Just under the gearbox ceiling, a wheel has to take the drive from an 11-tooth pinion (module 0.4, shift +0.4) and turn the pinion it sits on. That pinion ends in a shoulder, the datum, with a spigot of 5.03 mm standing 2.2 mm above it; the ceiling is at 2.3 mm. The driving pinion is 9.6 mm to one side, with teeth from -0.4 to 2.2 mm. On the other side, 11.5 mm away, stands a shaft hub 7 mm across, and below it a large gear reaches up to -0.4 mm. At stall the teeth take 76 N and 0.56 N m goes into the spigot. The gearbox is greased and closed, and 5,000 a year are wanted.

The teeth follow from the centres: 2 x 9.6 / 0.4 - 11 = 37, shifted by -0.4. That gives a tip radius of 7.64 mm, and the hub on the far side leaves 8.0, so there is 0.36 mm to spare.

Height is as tight. I make the wheel 2.1 mm thick, resting on the shoulder. Its top stays 0.1 mm below the spigot's end, so the spigot and not the wheel rubs on the ceiling. Over that width 76 N means about 310 MPa at the roots with a form factor of 0.29, so the wheel is 42CrMo4, hardened.

The bore is 5.0 mm, a press fit of 0.03 mm, chamfered by 0.15 mm on the side that goes on first. The upper face is dished 0.4 mm deep over 11.5 mm, which with the chamfer leaves 1.55 mm of grip on the spigot.

Blank and dish are turned from bar and the teeth hobbed. Hardening moves the bore, so it is ground afterwards.

The part in build123d (millimetres):

```python
"""Third wheel."""

import math
from build123d import *

SIDES = (1, -1)
WHEEL_3 = (0.4, 37, -0.4)
BACKLASH = {0.3: 0.02, 0.4: 0.008, 0.5: 0.008}  # off each tooth, by module
PRESS_LEAD = 0.15
WHEEL_3_T = 2.1
SPIGOT_3 = 5.0
DISH_D, DISH_H = 11.5, 0.4  # recess in the third wheel's face
UP = (Align.CENTER, Align.CENTER, Align.MIN)


def tan(degrees):
    return math.tan(math.radians(degrees))


def polar(r, degrees):
    return Vector(r, 0).rotate(Axis.Z, degrees)


def tip_d(gear):
    module, count, shift = gear
    return module * (count + 2 + 2 * shift)


def root_d(gear):
    return tip_d(gear) - 4.5 * gear[0]


def tooth_flank(gear, pressure=20):
    """Radius and half angle of an involute tooth, at the flank's foot, middle and tip."""
    module, count, shift = gear
    base = module * count / 2 * math.cos(math.radians(pressure))
    involute = lambda a: math.tan(a) - a
    half = (math.pi / 2 + 2 * shift * tan(pressure) - BACKLASH[module] / module) / count + involute(math.radians(pressure))
    foot, tip = max(base, root_d(gear) / 2 + 0.3 * module), tip_d(gear) / 2
    return [(r, math.degrees(half - involute(math.acos(base / r)))) for r in (foot, (foot + tip) / 2, tip)]


def teeth(gear):
    """A spur gear's outline, with a tooth on +x."""
    flank, root, step = tooth_flank(gear), root_d(gear) / 2, 360 / gear[1]
    (foot, foot_half), _, (tip, tip_half) = flank
    with BuildSketch() as outline:
        with BuildLine():
            for at in (k * step for k in range(gear[1])):
                for s in SIDES:
                    ThreePointArc(*(polar(r, at + s * half) for r, half in flank))
                ThreePointArc(polar(tip, at - tip_half), polar(tip, at), polar(tip, at + tip_half))
                ThreePointArc(polar(foot, at + foot_half), polar(root, at + step / 2), polar(foot, at + step - foot_half))
        make_face()
    return outline.sketch


def rounds(part, d):
    """The circular edges of that diameter, from the lowest up."""
    return part.edges().filter_by(GeomType.CIRCLE).filter_by(lambda e: abs(2 * e.radius - d) < 1e-4).sort_by(Axis.Z)


with BuildPart() as wheel:
    extrude(teeth(WHEEL_3), WHEEL_3_T, dir=(0, 0, 1))
    with BuildSketch(Plane.XY.offset(WHEEL_3_T)):
        Circle(DISH_D / 2)
    extrude(amount=-DISH_H, mode=Mode.SUBTRACT)
    Cylinder(SPIGOT_3 / 2, WHEEL_3_T, align=UP, mode=Mode.SUBTRACT)
    chamfer(rounds(wheel, SPIGOT_3)[0], PRESS_LEAD)

result = wheel.part
```
